Crews take a drone's tail off its two booms after every job, by hand. This is the boom's half of the joint; it must centre the tail with no play. Datum: the end of the boom tube, z aft.

- The carbon tube's bore is 23 mm, and the part is glued into it.
- The tail's socket has a tapered seat, 22 mm across at z 6 and 17.5 mm at z 19.5, where a connector begins.
- A hand nut pulls the two together. Its shoulder, with a 25.3 mm bore, pushes aft from z 0; beyond it the nut is 30.5 mm inside.
- A round plug, 14 mm across, is glued in from z 2 to 18.5. Its leads come through the tube.

Air load on half the tail gives 8 N m at the joint. Dust and rain get in. Two per aircraft make 400 a year.

A taper takes up its own play, so the part ends in a cone that matches the seat: 22 mm at z 6 to 18 mm at z 18. It stops 1.5 mm short of the tail's connector and so seats on the taper alone.

A flange, 27.5 mm across and 4 mm thick, gives the nut's shoulder something to push on and stops the part at the tube's end. The spigot is 22.9 mm across, which leaves a thin glue line, and 30 mm long.

The bore is 14.1 mm for the plug and 19.5 mm in the spigot for the leads. At the small end the wall is 1.95 mm; even the full 8 N m would give only 22 MPa there.

It is turned from 7075, which is light and hard enough for daily fitting, and anodised black.

CAD program (CadQuery, mm):

```python
"""Coupling cone."""

import cadquery as cq

PLAY = 0.1  # in a bonded or sliding round seat
TUBE_D, TUBE_WALL = 25, 1
FLANGE_D, FLANGE_T = 27.5, 4
CONE_D, CONE_X = (22, 18), (6, 18)
SPIGOT_L = 30
TAIL_PLUG_D = 14
COUPLING_BORE = 19.5

TUBE_SPIGOT_R = TUBE_D / 2 - TUBE_WALL - PLAY / 2
PLUG_R = (TAIL_PLUG_D + PLAY) / 2
CONE_OUTSIDE = [(TUBE_SPIGOT_R - 0.5, -SPIGOT_L), (TUBE_SPIGOT_R, 0.5 - SPIGOT_L), (TUBE_SPIGOT_R, 0), (FLANGE_D / 2, 0), (FLANGE_D / 2, FLANGE_T), (CONE_D[0] / 2, FLANGE_T),
                (CONE_D[0] / 2, CONE_X[0]), (CONE_D[1] / 2, CONE_X[1])]
CONE_INSIDE = [(PLUG_R, CONE_X[1]), (PLUG_R, -2), (COUPLING_BORE / 2, -2), (COUPLING_BORE / 2, -SPIGOT_L)]
points = CONE_OUTSIDE + CONE_INSIDE

result = cq.Workplane("XZ").polyline(points).close().revolve(360, (0, 0), (0, 1))
```
